Needed: the pinion on the motor shaft of a small servo, 200,000 a year. The motor's front face is the datum. Its shaft is 1 mm across and ends 1.8 above that face; a fixed bush, 4 mm across, stands 0.7 high round it.

The pinion drives a brass wheel of 35 teeth, module 0.3, pressure angle 20 degrees, shift -0.5, at 35:8. The wheel's axis is 6.45 mm away, and its teeth lie between heights 1.0 and 1.6, with 0.2 of end float. A fixed bridge closes the space at 2.05, and its wall comes in to 1.85 from the shaft axis.

The motor gives up to 2.9 mN m at stall and 23,000 rpm, in both directions. The teeth are greased. Nothing but the shaft may hold the pinion.

Eight teeth of module 0.3 follow from the ratio. With so few, an unshifted tooth would be badly undercut, so the shift is +0.5; this matches the wheel's -0.5 and keeps the centres at 6.45 mm. The tip diameter is 3.25 mm, inside a space 3.7 across.

The pinion is 1 mm long and ends flush with the shaft. It starts 0.1 mm above the fixed bush and covers the wheel's 0.6 mm face with 0.2 to spare at each side, which takes up the end float.

It holds by a press fit: the bore is reamed to 0.985 mm for the 1 mm shaft. Between bore and tooth roots there is (1.95 - 0.985) / 2 = 0.48 mm, so I choose 42CrMo4 for a rim that keeps its grip. Tooth force is small, 2.9 / 1.2 = 2.4 N. The blank is turned from bar with chamfered ends, then hobbed.

The model, in build123d:

```python
"""Motor pinion. Its lower end lies on z = 0, which is 0.8 above the motor's front face."""

from collections import namedtuple
from math import acos, cos, degrees, pi, radians, sin, tan
from build123d import *

PRESSURE_ANGLE = 20
Pinion = namedtuple("Pinion", "module teeth shift tip_d socket_d")  # socket_d is for pinions that are pressed into a wheel; the motor pinion is not
FINE_PINION = Pinion(0.3, 8, 0.5, 3.25, 2.6)  # cut with the finest hob
TOOTH_CHAMFER = 0.15
THRUST_NOSE_D = 1.9
STUB_TIGHT = 0.02
BORE_CHAMFER = 0.1
MOTOR_PINION_LONG, MOTOR_PINION_BORE = 1, 0.985


def level(z, way=1):
    """A level sketch plane that faces up (1) or down (-1)."""
    return Plane(origin=(0, 0, z), x_dir=(1, 0, 0), z_dir=(0, 0, way))


def polar(r, angle):
    return r * cos(radians(angle)), r * sin(radians(angle))


def root_d(module, teeth, shift):
    return module * (teeth - 2.5 + 2 * shift)


def toothed(z, module, teeth, shift, outer_d, thinner=0, root_play=0):
    """Involute teeth at height z, one of them on +X. Each flank is an arc through three points of the involute."""
    alpha, pitch_r = radians(PRESSURE_ANGLE), module * teeth / 2
    base_r, tip_r, root_r = pitch_r * cos(alpha), outer_d / 2, (root_d(module, teeth, shift) + root_play) / 2
    thick = module * (pi / 2 + 2 * shift * tan(alpha)) - thinner

    def half(r):
        roll = acos(min(base_r / r, 1))
        return degrees(thick / (2 * pitch_r) + tan(alpha) - alpha - tan(roll) + roll)

    start_r, step = max(base_r, root_r), 360 / teeth
    with BuildLine() as tooth:
        for side in (-1, 1):
            ThreePointArc(*[polar(r, side * half(r)) for r in (start_r, (start_r + tip_r) / 2, tip_r)])
            if start_r > root_r:
                Line(*[polar(r, side * half(r)) for r in (root_r, start_r)])
        CenterArc((0, 0), tip_r, -half(tip_r), 2 * half(tip_r))
        CenterArc((0, 0), root_r, half(root_r), step - 2 * half(root_r))
    with BuildSketch(level(z)) as outline:
        make_face([edge.rotate(Axis.Z, k * step) for k in range(teeth) for edge in tooth.edges()])
    return outline.sketch


def lathe_profile(points):
    """A closed half section from (diameter, z) points."""
    with BuildSketch(Plane.XZ) as section:
        Polygon(*[(d / 2, z) for d, z in points], align=None)
    return section.sketch


def pinion_blank(pinion, bore, long, stub=0, nose=0):
    """The turned outline of a pinion as (diameter, z) points from z = 0 up. A stub below and a thrust nose at each end are optional; the motor pinion has neither."""
    edge, stub_d, mouth = TOOTH_CHAMFER, pinion.socket_d + STUB_TIGHT, bore + 2 * BORE_CHAMFER
    start = [(stub_d - edge, nose), (stub_d, nose + edge), (stub_d, nose + stub), (pinion.tip_d, nose + stub)] if stub else [(pinion.tip_d - 2 * edge, 0), (pinion.tip_d, edge)]
    outside = [*start, (pinion.tip_d, long - nose - edge), (pinion.tip_d - 2 * edge, long - nose)]
    if nose:
        outside = [(THRUST_NOSE_D, 0), (THRUST_NOSE_D, nose), *outside, (THRUST_NOSE_D, long - nose), (THRUST_NOSE_D, long)]
    return [(mouth, 0), *outside, (mouth, long), (bore, long - BORE_CHAMFER), (bore, BORE_CHAMFER)]


MOTOR_BLANK = pinion_blank(FINE_PINION, MOTOR_PINION_BORE, MOTOR_PINION_LONG)
pinion = FINE_PINION
blank = MOTOR_BLANK

with BuildPart() as gear:
    revolve(lathe_profile(blank), Axis.Z)
    extrude(toothed(0, pinion.module, pinion.teeth, pinion.shift, pinion.tip_d + 0.04), max(z for _, z in blank), mode=Mode.INTERSECT)

result = gear.part
```
